An obstacle sensor on a drone looks forward through the open front of its oval case. The piece wanted here closes that front and aims an infrared emitter straight ahead. Its light mustn't leak back into the case, where the receiver is.

From the oval's centre, with z forward and z = 0 lying 0.05 mm in front of the rear of the case's groove:

- The groove is 1.3 mm wide and 24 × 9.6 mm. The openings before and behind it are 23.2 × 8.8 mm.
- The case splits along the oval's long axis, and its halves close over this piece.
- The case's front rim is at z 2.2.
- The emitter is 3 mm in diameter and 5.2 mm long, with a flange at its rear 3.8 mm across and 1 mm thick. Its lens should reach the rim.
- A circuit board begins at z −2.2, with its top 3.4 mm below the centre.

Yearly number: 100,000.

Since the case closes over it, the face needs no screws: an opaque ABS plate, 23.8 × 9.4 mm and 1.2 mm thick, has 0.1 mm of room all round in the groove and overlaps the openings by 0.3 mm, except at the gate's flat.

A tube 5.4 mm across goes through its middle, 1.1 mm forward and 1.6 mm back. The emitter enters from behind until its flange meets the tube's rear end. Of its remaining 4.2 mm, 3.9 lie in the bore, so the sides are screened and the lens stands 0.3 mm proud, just past the rim. But the flange and the emitter's back lie inside the case and would let infrared out there if they stayed bare, and nothing in the tube's shape keeps the emitter from sliding back. So it is glued in, with at least 0.5 mm of insulating epoxy over flange and back, round the leads. At 0.5 mm the epoxy reaches 2.4 mm below the centre, which is 1 mm above the circuit board. The epoxy is blackened with carbon, as many black dyes let infrared through.

The bore is 3.05 mm at the rear, which holds the emitter straight, and widens forward by 1° a side, so one pin in the mould can core it from the front.

One end of the oval is cut flat, 0.15 mm in and 11.75 mm from the centre (`FACE_GATE`). The stub of the moulding gate stands there and stays clear of the groove. The flat can't lie much further in: the openings reach 11.6 mm, so at 11.5 it would leave a slit 0.1 mm wide and 2.2 mm long for light to get back into the case. At 11.75, wherever the plate sits in its groove, it covers the openings' edge by at least 0.05 mm, and a stub trimmed to 0.1 mm still has room.

The part in build123d (millimetres):

```python
"""Module face. z points forward from its back."""

import math
from build123d import *

DRAFT = 1
ON_BASE = (Align.CENTER, Align.CENTER, Align.MIN)
LED_D = 3
MODULE_ROWS = [(0, 26, 11.6), (22, 26.4, 12.2), (34, 22.4, 11.4)]  # the case's outside: distance behind its rim, width, height
FACE_T = 1.2
MODULE_WALL = 1.4
FACE_GATE = 11.75  # x of the flat for its gate, 0.15 beyond the openings' edge


def tan(angle):
    return math.tan(math.radians(angle))


def outline(corners, plane, inset=0.0):
    """A closed wire through anticlockwise corners (x, y, radius), moved in by inset."""
    spots, turns = [Vector(c[0], c[1]) for c in corners], []
    for k, spot in enumerate(spots):
        come, go = (spot - spots[k - 1]).normalized(), (spots[(k + 1) % len(spots)] - spot).normalized()
        bend = math.atan2(come.cross(go).Z, come.dot(go))
        inward = Vector(0, 0, 1).cross(come + go).normalized()
        spot, sense = spot + inward * (inset / math.cos(bend / 2)), math.copysign(1, bend)
        radius = corners[k][2] and max(corners[k][2] - sense * inset, 0.2)
        run = radius * math.tan(abs(bend) / 2)
        turns.append((spot - come * run, spot + inward * (sense * radius * (1 / math.cos(bend / 2) - 1)), spot + go * run))
    edges = []
    for k, (start, middle, end) in enumerate(turns):
        edges += [Edge.make_three_point_arc(start, middle, end)] if corners[k][2] else []
        edges.append(Edge.make_line(end, turns[(k + 1) % len(turns)][0]))
    return plane * Wire(edges)


def level(z):
    return Plane.XY.offset(z)


def tapered(corners, z0, z1, inset0=0.0, inset1=0.0):
    """A solid from one outline at two heights."""
    return Solid.make_loft([outline(corners, level(z0), inset0), outline(corners, level(z1), inset1)], ruled=True)


def rectangle(x0, x1, y0, y1, radius=0):
    (x0, x1), (y0, y1) = sorted((x0, x1)), sorted((y0, y1))
    return [(x0, y0, radius), (x1, y0, radius), (x1, y1, radius), (x0, y1, radius)]


def post(at, root, tip, d, mode=Mode.ADD):
    """A drafted boss or cored hole, d across at its tip."""
    with Locations(Plane((*at, root), z_dir=(0, 0, tip - root))):
        Cone(d / 2 + abs(tip - root) * tan(DRAFT), d / 2, abs(tip - root), align=ON_BASE, mode=mode)


def pin(at, z0, z1, d, mode=Mode.ADD):
    """A plain cylinder or hole."""
    with Locations((*at, min(z0, z1))):
        Cylinder(d / 2, abs(z1 - z0), align=ON_BASE, mode=mode)


width, height = MODULE_ROWS[0][1:]
with BuildPart() as face:
    add(tapered(rectangle(-width / 2, width / 2, -height / 2, height / 2, height / 2 - 0.2), 0, FACE_T, MODULE_WALL - 0.3, MODULE_WALL - 0.3))
    split(bisect_by=Plane.YZ.offset(FACE_GATE), keep=Keep.BOTTOM)
    pin((0, 0), FACE_T, FACE_T + 1.1, 5.4)
    pin((0, 0), -1.6, 0, LED_D + 2.4)  # the emitter's flange is glued to its end, under black epoxy
    post((0, 0), FACE_T + 1.1, -1.6, LED_D + 0.05, Mode.SUBTRACT)

result = face.part
```
